- Body of a single-use vacuum tube for serum: it holds the blood, is spun in it, and shows it.
- Length 100 mm from base to rim. It drops into rack holes of 13.2 mm and rests in a centrifuge cushion hollowed to about 5.5 mm radius.
- At the rim, a rubber plug 11.3 mm across enters 8 mm deep and needs about 0.8 mm of squeeze. It presses outward with about 95 N over 6.5 mm.
- A cap lands on the rim. Its landing face starts at 11.2 mm diameter, and its skirt is 13.3 mm wide inside.
- Contents: 0.6 mL of gel in the base, then 6.0 mL free below the plug.
- Spin: 2,200 g with liquid up to 87 mm deep.
- Vacuum: 17 kPa absolute, to stay under 25 kPa for 12 months.
- Must survive drops and 25 kGy.
- 50 million a year.

The tube has to be clear, tough and slow to pass air. Copolyester does the first two well. On the third it beats other clear plastics such as polystyrene, but in open air I expect four months of vacuum at most, at least eight short of the twelve. So the tubes go out in vacuum-sealed aluminium foil pouches with less than 17 kPa absolute inside. The difference that drives air into them on the shelf then falls from 101 - 17 = 84 kPa to nothing, and they stay under 25 kPa for the 12 months. That holds only while the pouch is closed: once it is opened, the four months at most begin, and the print on the pouch says so.

It is injection moulded on one long core, so no seam crosses the sealing band. The bore tapers half a degree to leave the core, from 10.5 mm at the mouth to 8.8 mm above the round base. Outside it runs from 12.5 to 11.1 mm, which keeps the wall between 1.0 and 1.15 mm along the body.

Spinning gives 1,050 x 9.81 x 2,200 x 0.087 = 2.0 MPa at the base and about 9 MPa of hoop stress, against a yield near 50. The plug adds only 2 to 3 MPa at the mouth.

The mouth is rounded 0.5 mm to lead the rubber in, and still leaves a flat for the cap to land on. The gate sits in a 0.2 mm dimple, so its mark stays off the cushion.

The model, in CadQuery:

```python
"""Tube."""

from math import sqrt
import cadquery as cq

TUBE_LENGTH = 100
TUBE_D = 12.5
BASE_D = 11.1
TUBE_WALL = 1  # at the rim and under the gate
BORE_BASE_D = 8.8  # gives the core half a degree of draft
MOUTH_R = 0.5  # plain neck, rounded to lead the plug in
RIM_R = 0.2
DIMPLE_D = 2.5  # keeps the gate's mark off thumb and bucket
DIMPLE_DEPTH = 0.2
BASE_R = BASE_D / 2
BASE_Z = sqrt(BASE_R**2 - (DIMPLE_D / 2) ** 2)
FLOOR_Z = DIMPLE_DEPTH + TUBE_WALL
MOUTH_D = TUBE_D - 2 * TUBE_WALL

DIMPLE_R = ((DIMPLE_D / 2) ** 2 + DIMPLE_DEPTH**2) / (2 * DIMPLE_DEPTH)
DIMPLE_MID = (
    DIMPLE_D / 4,
    DIMPLE_DEPTH - DIMPLE_R + sqrt(DIMPLE_R**2 - (DIMPLE_D / 4) ** 2),
)
BORE_R = BORE_BASE_D / 2
COS_45 = sqrt(0.5)

# The bore carries a dried film of silica, the clot activator
# The closed tubes are packed in vacuum-sealed foil pouches, as the wall slowly passes air
tube = (
    cq.Workplane("XZ")
    .moveTo(0, DIMPLE_DEPTH)
    .threePointArc(DIMPLE_MID, (DIMPLE_D / 2, 0))
    .threePointArc((BASE_R * COS_45, BASE_Z - BASE_R * COS_45), (BASE_R, BASE_Z))
    .lineTo(TUBE_D / 2, TUBE_LENGTH)
    .lineTo(MOUTH_D / 2, TUBE_LENGTH)
    .lineTo(BORE_R, FLOOR_Z + BORE_R)
    .threePointArc(
        (BORE_R * COS_45, FLOOR_Z + BORE_R - BORE_R * COS_45), (0, FLOOR_Z)
    )
    .close()
    .revolve(360, (0, 0, 0), (0, 1, 0))
)
tube = tube.faces(">Z").edges(cq.selectors.RadiusNthSelector(0)).fillet(MOUTH_R)
tube = tube.faces(">Z").edges(cq.selectors.RadiusNthSelector(-1)).fillet(RIM_R)

result = tube
```
